Two copper charging contacts ride on a steel drawer that comes out of a vehicle's side, and they need an insulating mount. Take the drawer floor's top as datum: it is 3 mm thick, with two holes for M4 screws from below, 44 mm apart. The contacts are bars 22 mm wide, 76 long and 14 thick, side by side with centres 40 mm apart in the same direction as those holes. Their undersides belong 40 mm up. Each bar has two countersunk M4 × 25 screws, 9 mm either side of its middle, and a lead soldered into its underside 25 mm from the middle, which must stay reachable. Brushes press down with 20 N each and drag along the bars. It carries 25.6 V and 30 A, indoors; 200 a year.

At 200 a year a mould is not worth making, so I mill the block from acetal, which insulates, cuts cleanly and holds a thread well enough for 20 N brushes. Two set-ups do it, one from each side.

The block is 70 × 36 × 42 mm. Two grooves, 2 mm deep and 22.2 wide, hold the bars at 40 mm height and stop them from twisting when the brushes drag. A rib of 17.8 mm between the grooves keeps the two poles apart.

It is only 36 mm long under the 76 mm bars. They overhang by 20 mm at each end, and the solder holes, 25 mm from the middle, stay open from below.

All six threads are M4, 13 mm deep. The contact screws use 11 mm of that. Threads from above and below are still 14 mm apart in height, so no screw can bridge a contact to the steel drawer.

CAD program (CadQuery, mm):

```python
"""Contact block."""

import cadquery as cq

BLOCK = (70, 36, 42)
BLOCK_R = 3
BLOCK_SCREW_X = 22
CONTACT, CONTACT_X, CONTACT_SINK, CONTACT_PLAY, CONTACT_SCREW_Y = (22, 76, 14), 20, 2, 0.1, 9
CONTACT_TAP = 13


result = (
    cq.Workplane("XY")
    .box(*BLOCK, centered=(True, True, False))
    .edges("|Z")
    .fillet(BLOCK_R)
    .copyWorkplane(cq.Workplane("XY", origin=(0, 0, BLOCK[2])))
    .rarray(2 * CONTACT_X, 1, 2, 1)
    .rect(CONTACT[0] + 2 * CONTACT_PLAY, CONTACT[1])
    .cutBlind(-CONTACT_SINK)
    .faces("<Z")
    .workplane(origin=(0, 0, 0))
    .rarray(2 * BLOCK_SCREW_X, 1, 2, 1)
    .hole(4, CONTACT_TAP)
    .copyWorkplane(cq.Workplane("XY", origin=(0, 0, BLOCK[2] - CONTACT_SINK)))
    .rarray(2 * CONTACT_X, 2 * CONTACT_SCREW_Y, 2, 2)
    .hole(4, CONTACT_TAP)
)
```
